- The chassis of a pallet robot has two floor pans with a gap between them, where the drive units come in from below. This part bridges the gap and stiffens the chassis against twist.
- Origin: robot's centre on the floor; x across, y lengthwise, z up.
- Pans: underside z = 44, edges at y = ±126, 340 wide. M6 threads at x = ±35, ±105, ±130, ±155 on y = ±138.
- Motor flanges: between x = 133 and 158 on each side, y within ±62, dropping as low as z = 47.
- Nothing may hang below z = 35.
- Twist puts about 2 kN of sideways shear between the pans.
- Cooling air must get in from below. The part comes off for work on the drives.
- 300 a year, indoors.

A removable flat plate does this job. I laser-cut it from 5 mm aluminium 5052, which needs no coating indoors, and hold it with sixteen countersunk M6 screws, eight to a pan. Each carries about 250 N of the 2 kN sideways. The shear also has a lever of 138 mm from mid-gap to each row of screws; that moment of 276 N m adds about 400 N lengthwise on the outermost ones, so they carry some 470 N in all, which is little for an M6. Their heads sit flush, so the underside stays at z = 39.

The ends are 340 wide to match the pans. Between them the plate narrows to 240, with its edges at x = ±120. A full-width plate would lie only 3 mm under the motor flanges when they drop; the waist stays 13 mm inboard of them and leaves openings for air. The shear there is 2,000 / (240 × 5) = 1.7 MPa. Reckoned at 240 wide over the 276 between the screw rows, shear and bending together let the pans shift by only about 0.03 mm, so stiffness is kept where it counts. The waist's corners have a 20 radius.

The part in CadQuery (millimetres):

```python
"""Belly plate."""

import cadquery as cq

SKIRT_Z = 40
SKIN = 4
WALL_X = 170
BULKHEAD_Y = 150
CHASSIS_LOW = SKIRT_Z + SKIN
PAN_START = BULKHEAD_Y - 24
BELLY_T, BELLY_WAIST, BELLY_SCREWS = 5, (120, 80), [(x, BULKHEAD_Y - 12) for x in (35, 105, 130, 155)]
CLEAR = {3: 3.4, 4: 4.5, 5: 5.5, 6: 6.6, 8: 9}
SUNK_HEAD = {3: 6.72, 4: 8.96, 5: 11.2, 6: 13.44, 8: 17.92}
SIDES = (1, -1)


def mirrored(*points):
    """Points with their images in both middle planes."""
    return [(a * x, b * y) for x, y in points for a in SIDES for b in SIDES]


def make_belly_plate():
    """Joins both floor pans under the drive units, and so closes the chassis against twist; its waist clears the motors' flanges and lets air in."""
    x, y = BELLY_WAIST
    right = [(WALL_X, -BULKHEAD_Y), (WALL_X, -PAN_START), (x, -y), (x, y), (WALL_X, PAN_START), (WALL_X, BULKHEAD_Y)]
    return (
        cq.Workplane("XY", origin=(0, 0, CHASSIS_LOW - BELLY_T))
        .polyline(right + [(-a, -b) for a, b in right])
        .close()
        .extrude(BELLY_T)
        .edges("|Z")
        .filter(lambda e: abs(e.Center().x) < x + 1)
        .fillet(20)
        .edges("|Z")
        .filter(lambda e: abs(e.Center().x) > WALL_X - 1)
        .fillet(6)
        .faces("<Z")
        .workplane(origin=(0, 0, 0))
        .pushPoints(mirrored(*BELLY_SCREWS))
        .cskHole(CLEAR[6], SUNK_HEAD[6], 90)
    )


result = make_belly_plate()
```
